One side of a 101.5 kg spraying drone stands on this part, which links a front and a rear socket and gives two feet 636 mm apart. It lies in a plane that leans 6° inward. With y measured aft from the machine's middle, the socket floors are at y = -331, 431 mm above ground, and y = 285, 558 mm above ground. Going down, the front socket points 4.8° forward and the rear one 19.6° aft. Each bore is 28.2 mm wide and 44 mm deep, with an M5 cross bolt in the hoop's plane 26 mm from the floor. A slit brace with a 28.2 mm bore grips each leg 268 mm above ground. A hard landing puts 865 N on the front foot and 630 N on the rear one, on stubble or stones, amid fertiliser and washing water. 60,000 are needed a year.

Both legs and both feet come from one 28 x 2 mm tube of 6063-T6, so no joint sits near the ground. It has six bends in one plane, all at a 56 mm centre-line radius, so one bending tool makes them. The tube is bent soft and aged afterwards, then powder-coated against fertiliser. The top 44 mm of each end is masked: a coat of 0.06 to 0.1 mm a side would take 0.12 to 0.2 mm of the socket's 0.2 mm clearance, and the tube could jam. The brace has the same bore and slides on over the coat, but its slit can be wedged open for that.

A 5 mm hole through the underside of each foot, at y = -276 and y = 361, drains the tube. Without it, washing water that gets in at the sockets and bolt holes would stay in the feet, over 0.1 litres in each, where the inside is bare. The 6° lean shifts the lowest line of the inside 1.3 mm to the side, which the hole still covers. Both holes are drilled after bending and before coating.

Between the feet the tube rises by about 96 mm. The machine therefore stands on four points and doesn't rock on a stone under the middle.

The front leg is the worst case. At the bend above the foot the load acts about 81 mm to the side: 865 N x 0.081 m = 70 N m. The section modulus is 992 mm³, which gives 71 MPa, well below the alloy's yield. The drain hole is clear of that bend. A 5.5 mm hole through each end, 26 mm from the tip, takes the cross bolt.

The part in FreeCAD (millimetres):

```python
"""Landing hoop. Two legs and a skid that is raised between its feet, bent from one tube.

x points aft from the machine's middle; y points up along the leaning plane, from 13 mm above the ground."""

import math
import FreeCAD as App
import Part
from FreeCAD import Vector

Z = Vector(0, 0, 1)
LEG_D = 28
LEG_WALL = 2
LEG_BEND_R = 56
HOOP = [(-331, 420), (-357, 112), (-300, -33), (-135, 98), (215, 98), (385, -32), (442, 108), (285, 548)]
FOOT_DRAIN_X, FOOT_DRAIN_D = (-276, 361), 5  # at the lowest point of each foot
SOCKET_FLANGE = 6
SOCKET_BOLT_Z = 32


def drill(shape, holes):
    tools = []
    for at, way, d, depth in holes:
        lead = d / 4
        tools.append(Part.makeCylinder(d / 2, depth + lead, at - way * lead, way))
    return shape.cut(tools)


def hoop_line():
    points = [Vector(x, y, 0) for x, y in HOOP]
    edges = []
    start = points[0]
    for before, corner, after in zip(points, points[1:], points[2:]):
        back = (before - corner).normalize()
        ahead = (after - corner).normalize()
        half = back.getAngle(ahead) / 2
        setback = LEG_BEND_R / math.tan(half)
        bend_start = corner + back * setback
        bend_end = corner + ahead * setback
        middle = corner + (back + ahead).normalize() * (LEG_BEND_R / math.sin(half) - LEG_BEND_R)
        edges.append(Part.LineSegment(start, bend_start).toShape())
        edges.append(Part.Arc(bend_start, middle, bend_end).toShape())
        start = bend_end
    edges.append(Part.LineSegment(start, points[-1]).toShape())
    return Part.Wire(edges)


def hoop_holes():
    holes = []
    for top, knee in (HOOP[:2], HOOP[:-3:-1]):
        top, knee = Vector(*top), Vector(*knee)
        down = (knee - top).normalize()
        across = Z.cross(down)
        holes.append((top + down * (SOCKET_BOLT_Z - SOCKET_FLANGE) - across * (LEG_D / 2), across, 5.5, LEG_D + 3))
    # The drains go through the lower wall only
    return holes + [(Vector(x, -LEG_D / 2, 0), Vector(0, 1, 0), FOOT_DRAIN_D, LEG_D / 2) for x in FOOT_DRAIN_X]


def sweep_circle(radius, path):
    top, knee = Vector(*HOOP[0]), Vector(*HOOP[1])
    way = (knee - top).normalize()
    circle = Part.makeCircle(radius)
    circle.Placement = App.Placement(top, App.Rotation(Z, way.cross(Z), way, "ZXY"))
    return path.makePipeShell([Part.Wire([circle])], True, False)


line = hoop_line()
hoop = sweep_circle(LEG_D / 2, line).cut(sweep_circle(LEG_D / 2 - LEG_WALL, line))
hoop = drill(hoop, hoop_holes())

result = hoop
Part.show(result)
```
